This part joins the steered front wheel of a floor robot to the bearings it swivels in.

Zero is the top of the fork plate, which is 10 thick and 272 above the floor. On the plate lies the steering gear, 15 thick. Both have a 30 bore and must be centred on the swivel axis. Six M10 cap screws on a 76 circle pass down through the gear into the fork; their heads are 16 across and 10 high.

Two taper bearings 30206 (30 bore) sit at 46 to 63 and 86 to 103, with a spacer between. Their fixed housing, 78 across, starts at 44. A 7 mm lock nut M30 × 1.5 sets them from above. A magnet holder with a 6 mm stem stands on the top end, at 116.

Loads: 3.3 kN upward, and 1,420 N horizontally at the floor. Build rate: 400 a year.

The horizontal push decides the shaft. At the lower bearing's shoulder it has a lever of 272 + 46 = 318 mm, so a 30 mm shaft sees 1420 × 318 / 2651 = 170 MPa. C45 takes that as a single push. But a push that keeps reversing, as the robot drives and brakes, can start a crack in the inner corner at this shoulder. So I give that corner a radius of 0.8 mm; the bearing's own 1 mm corner clears it.

The 1,420 N is the drive's peak. Its rated 65 N m, on a wheel of 127 mm radius, pushes with 512 N and bends the shaft with 61 MPa. A sharp corner of 0.1 mm would raise that about 3.5 times, to 215 MPa, and machined C45 bears only some 200 MPa without end. With 0.8 mm it rises about 2.2 times, to 135 MPa. The peak still makes 375 MPa there, too much for every start. I therefore ask the designer of the drive's control to keep everyday starts and stops within 65 N m.

I turn the part in one piece from a slug, so that spigot, flange and bearing seats share one axis. The spigot below the flange is 29.96 in diameter and 24 long. It centres gear and fork together and ends 1 short of the fork's underside.

The flange is 100 across and 10 thick, with six 11 mm holes drilled in a jig. Above it, a 38 mm neck runs up to the first bearing and forms its shoulder. The neck is 21 long, so the screw heads turn 9 below the fixed housing.

The 30 mm shaft runs on to 116, past the nut, and is threaded for it. A 6.1 mm hole, 3 deep, centres the magnet holder. The finish is zinc.

The model, in build123d:

```python
"""Kingpin. Here z counts from the floor, so the top of the fork plate lies at 272, not at zero."""

import math
from build123d import *

def sin(a):
    return math.sin(math.radians(a))


def cos(a):
    return math.cos(math.radians(a))


fork_top = 272
gear_w = 15
kingpin_pcd = 76
gear_top = fork_top + gear_w
taper_zs = (318, 358)
shoulder_r = 0.8  # in the corner under the lower bearing, whose own corner is 1
kingpin_top = 388
CLEARANCE = {3: 3.4, 4: 4.5, 5: 5.5, 6: 6.6, 8: 9, 10: 11}


def outline(points, inset=0.0):
    """A face through corners (u, v) or (u, v, radius), drawn inward by inset."""
    spots, radii = [Vector(*p[:2]) for p in points], [p[2] if len(p) > 2 else 0 for p in points]
    if sum(a.cross(b).Z for a, b in zip(spots, spots[1:] + spots[:1])) < 0:
        spots, radii = spots[::-1], radii[::-1]
    corners = []
    for before, at, after, r in zip(spots[-1:] + spots[:-1], spots, spots[1:] + spots[:1], radii):
        a, b = (at - before).normalized(), (after - at).normalized()
        turn = math.atan2(a.cross(b).Z, a.dot(b))
        inward = Vector(-a.Y - b.Y, a.X + b.X).normalized()
        at = at + inward * (inset / math.cos(turn / 2))
        r = r and r - math.copysign(1, turn) * inset
        reach = r * abs(math.tan(turn / 2))
        corners.append((at - a * reach, at + inward * math.copysign(r / math.cos(turn / 2) - r, turn), at + b * reach))
    edges = []
    for (start, middle, end), following in zip(corners, corners[1:] + corners[:1]):
        if (end - start).length > 1e-6:
            edges.append(Edge.make_three_point_arc(start, middle, end))
        if (following[0] - end).length > 1e-6:
            edges.append(Edge.make_line(end, following[0]))
    return Face(Wire(edges))


def bore(places, d, depth, above=0.0, mode=Mode.SUBTRACT):
    """Round holes (or, added, round pins) that go down from each place."""
    add([Solid.make_cylinder(d / 2, depth + above).moved(place * Pos(0, 0, -depth)) for place in places], mode=mode)


def turn(profile, place=Location(), mode=Mode.ADD):
    """Revolves corners (radius, z) about the z of a place."""
    add(Solid.revolve(Plane.XZ * outline(profile), 360, Axis.Z).moved(place), mode=mode)


def stepped(*steps, bore_d=0, chamfer=0.5):
    """The profile of a turned piece from z, diameter, z, diameter, ... z, with a chamfer at both ends."""
    zs, rs = steps[::2], [d / 2 for d in steps[1::2]]
    side = [(r, z) for r, z0, z1 in zip(rs, zs, zs[1:]) for z in (z0, z1)]
    if chamfer:
        side = [(rs[0] - chamfer, zs[0]), (rs[0], zs[0] + chamfer), *side[1:-1], (rs[-1], zs[-1] - chamfer), (rs[-1] - chamfer, zs[-1])]
    return [(bore_d / 2, zs[0]), *side, (bore_d / 2, zs[-1])]


def polar(radius, angle, centre=(0, 0)):
    return (centre[0] + radius * cos(angle), centre[1] + radius * sin(angle))


def circle_of(count, pitch_d, start=0, centre=(0, 0)):
    return [polar(pitch_d / 2, start + 360 * k / count, centre) for k in range(count)]


def clear(places, d, grip, series=CLEARANCE):
    """Clearance holes for M d screws through what they clamp."""
    bore(places, series[d], 0.5, grip + 0.5)


kingpin_screws = [Pos(x, y, fork_top) for x, y in circle_of(6, kingpin_pcd, 30)]

with BuildPart() as part:
    profile = stepped(fork_top - 9, 29.96, gear_top, 100, gear_top + 10, 38, taper_zs[0], 30, kingpin_top)
    turn([(*p, shoulder_r) if p == (15, taper_zs[0]) else p for p in profile])
    clear([Pos(0, 0, gear_w) * p for p in kingpin_screws], 10, 10)
    bore([Pos(0, 0, kingpin_top)], 6.1, 3)

result = part.part
```
